This lid covers a robotic mower's keypad and safety key. Datum is its hinge axis at the front; x runs back, z up.

- Hinge: 4 mm pin, 50 mm long, through two lugs 4.2 mm thick, outer faces 43 mm apart. It opens 90°.
- Panel under the rear: z 18. Key: top at x 248, z 35.5; with the lid resting shut it may rise 1 mm at most.
- Latch: a rocking button, front face at x 278. Its catch edge, 36 mm wide, is at z 35.2. Pressed, the edge moves back 1.7 and down 3 mm.
- The button's two arms, 42 to 45 mm off centre, reach forward under the lid's rear, up to z 28.5.
- Bodywork opening: from x -33, up to 170 mm wide. Stay under z 50.

Sun, rain, and hands leaning on it. 8,000 a year.

People will lean on this lid and let it drop, so I mould it in polycarbonate, 2.5 mm thick. The grade must be UV-stabilised, because plain polycarbonate turns brittle in the sun. The top is domed, 1,900 mm radius along and 500 mm across, which stiffens it and sheds rain. At about 143 mm wide it leaves some 13 mm to the opening on each side.

Four ribs under the crown form a fork round each hinge lug, with about 0.5 mm of play a side. Slides in the mould form the 4.2 mm pin holes.

At the rear a tab 32 mm wide reaches about 1 mm under the button's edge, so the button's 1.7 mm of movement frees it. Its top is 3.2 mm below the edge, because the edge drops 3 mm while it clears. The price is a shut lid that can lift by those 3 mm. A bevel under the tab pushes the button aside on closing.

The rear wall is notched over the button's arms. A peg ends 0.8 mm above the key.

The model, in CadQuery:

```python
"""Lid. The origin is on the ground under the mower's drive axle; the hinge axis, the brief's datum, is at x -270, z 246."""

import math
import cadquery as cq

SIDES = (-1, 1)


def both(half):
    """The corners (x, y, radius) of an outline that is symmetric about y = 0, from those of its +y half."""
    return [*half, *((x, -y, r) for x, y, r in reversed(half) if y)]


def polar(r, angle):
    return r * math.cos(math.radians(angle)), r * math.sin(math.radians(angle))


def slope(angle):
    return math.tan(math.radians(angle))


ROOF_X = 70
PANEL_Z = 264
LID = both([(-288, 0, 120), (-278, 57, 42), (-120, 77, 700), (6, 62, 6)])
LID_TOP, LID_LONG_R, LID_CROSS_R, LID_WALL, LID_SKIRT_Z, LID_LIP_Z = 289, 1900, 500, 2.5, 236, 251
LID_SEAM, LID_SEAM_W, LID_SEAM_DEPTH = -115, 1, 0.4  # across the lid
LID_HINGE = (-270, 246)
LID_LUG_Y = 21.5
LID_LUG_T = 4.2
LID_FORK = (LID_LUG_Y - LID_LUG_T - 1.5, LID_LUG_Y + 1.5)
CATCH_X = 9.3
CATCH_Z = 276
STOP_PIVOT = (-8, 270)
STOP_ARM = (42, 45)
KEY_X = -22
KEY_SEAT = PANEL_Z + 3
KEY_H = 14.5
PIN_D = 4


def outline(corners, inset=0.0, z=0.0):
    """A closed wire round corners (x, y, radius), set in by inset."""
    points = [cq.Vector(x, y, z) for x, y, _ in corners]
    sense = math.copysign(1, sum(a.cross(b).z for a, b in zip(points, points[1:] + points[:1])))
    turns = []
    for k, (_, _, r) in enumerate(corners):
        a, b = (points[k] - points[k - 1]).normalized(), (points[(k + 1) % len(points)] - points[k]).normalized()
        angle = math.atan2(a.cross(b).z, a.dot(b))
        inward = cq.Vector(-(a + b).y, (a + b).x, 0).normalized() * sense
        tip, way = points[k] + inward * (inset / math.cos(angle / 2)), math.copysign(1, angle) * sense
        r = max(r - way * inset, 0.3) if r else 0
        leg = r * math.tan(abs(angle) / 2)
        turns.append((tip - a * leg, tip + inward * (way * r * (1 / math.cos(angle / 2) - 1)), tip + b * leg))
    edges = []
    for (start, middle, end), (following, _, _) in zip(turns, turns[1:] + turns[:1]):
        if (end - start).Length > 1e-6:
            edges.append(cq.Edge.makeThreePointArc(start, middle, end))
        if (following - end).Length > 1e-6:
            edges.append(cq.Edge.makeLine(end, following))
    return cq.Wire.assembleEdges(edges)


def profile(plane, corners):
    """An outline on a plane, ready to extrude or revolve."""
    return cq.Workplane(plane).add(outline(corners).moved(cq.Location(plane))).toPending()


def only(body):
    return max(body.solids().vals(), key=lambda s: s.Volume())


def along_lid(section):
    """A section across the crown's highest place, 64 behind the lid's rear edge, swept forward along the crown."""
    return section.revolve(13, (0, LID_TOP - LID_LONG_R), (-1, LID_TOP - LID_LONG_R))


def lid_rib(y):
    """Under the crown, with a rounded root."""
    def crown(at):
        return LID_TOP - LID_CROSS_R + math.sqrt((LID_CROSS_R - LID_WALL) ** 2 - at**2)

    def flank(way):  # out from its middle, up from the crown's underside, radius
        return [(y + way * out, crown(y + way * out) + up, r) for out, up, r in ((0.85, -20, 0), (1.07, 0.05, 1), (2.6, 0.1, 0), (2.6, 1, 0))]

    return along_lid(profile(cq.Plane.named("YZ", (ROOF_X, 0, 0)), [*flank(1), *reversed(flank(-1))]))


def lid_body(t):
    centre = LID_TOP - LID_CROSS_R
    z, y = polar(LID_CROSS_R - t, 12)
    crown = along_lid(
        cq.Workplane("YZ", origin=(ROOF_X, 0, 0))
        .moveTo(-y, centre + z)
        .threePointArc((0, centre + LID_CROSS_R - t), (y, centre + z))
        .lineTo(y, centre + z - 90)
        .lineTo(-y, centre + z - 90)
        .close()
    )
    walls = cq.Solid.makeLoft([outline(LID, t, 230 - t), outline(LID, t + (70 + t) * slope(1), 300)], True)
    return cq.Workplane(obj=walls).intersect(crown).faces(">Z").edges().fillet(4.5 - t)


(x, z), back = LID_HINGE, LID[3][0]

# What lies below the edge of the lid's skirt
under_lid = (
    cq.Workplane("XZ", origin=(0, 120, 0))
    .polyline([(-320, LID_LIP_Z), (-258, LID_LIP_Z), (-250, LID_SKIRT_Z), (-40, PANEL_Z), (40, PANEL_Z), (40, 180), (-320, 180)])
    .close()
    .extrude(240)
)

catch_notch = (
    cq.Workplane("YZ", origin=(back - 5, 0, 0))
    .polyline([(-19, 250), (19, 250), (18, CATCH_Z), (-18, CATCH_Z)])
    .close()
    .extrude(10)
)

# In the lid's rear wall, over the arms of the stop button
top = STOP_PIVOT[1] + 6
arm_notches = (
    cq.Workplane("YZ", origin=(back - 5, 0, 0))
    .polyline([(STOP_ARM[0] - 3, 250), (STOP_ARM[1] + 3, 250), (STOP_ARM[1] + 1.5, top), (STOP_ARM[0] - 1.5, top)])
    .close()
    .extrude(10)
    .mirror("XZ", union=True)
)

seam = (
    cq.Workplane("XY")
    .box(LID_SEAM_W, 180, LID_TOP - PANEL_Z, centered=(False, True, False))
    .translate((LID_SEAM, 0, PANEL_Z))
    .cut(lid_body(LID_SEAM_DEPTH), clean=False)
)

lid = (
    lid_body(0)
    .cut(lid_body(LID_WALL), clean=False)
    .cut(under_lid, clean=False)
    .cut(catch_notch, clean=False)
    .cut(arm_notches, clean=False)
    .cut(seam, clean=False)
)

catch = (
    cq.Workplane("XZ", origin=(0, 16, 0))
    .polyline([(back - 2.5, CATCH_Z), (CATCH_X - 1.4, CATCH_Z), (CATCH_X, CATCH_Z + 1.4), (CATCH_X, CATCH_Z + 2), (back - 2.5, CATCH_Z + 2)])
    .close()
    .extrude(32)
)
lid = lid.union(catch)

# a fork round each lug
cheek = profile(
    cq.Plane.named("XZ", (0, 400, 0)),
    [(x - 20, LID_LIP_Z, 0), (x - 9, LID_LIP_Z, 0), (x - 5, z - 5.5, 5), (x + 8, z - 5.5, 5), (x + 14, z - 2.6, 0), (x + 85, z + 25, 0), (x - 20, z + 25, 0)],
).extrude(800)
inside = lid_body(1)
for y in LID_FORK:
    for side in SIDES:
        lid = lid.union(cq.Workplane(obj=only(cheek.intersect(lid_rib(side * y)).intersect(inside))))

# keeps the safety key in
key_z = KEY_SEAT + KEY_H + 0.8
key_h = LID_TOP - 3.6 - key_z
lid = lid.union(cq.Workplane(obj=cq.Solid.makeCone(2.5, 2.5 + key_h * slope(1), key_h, cq.Vector(KEY_X, 0, key_z))))

pin_hole = cq.Workplane("XZ", origin=(x, 30, z)).circle((PIN_D + 0.2) / 2).extrude(60)
lid = lid.cut(pin_hole, clean=False)

result = cq.Workplane(obj=only(lid))
```
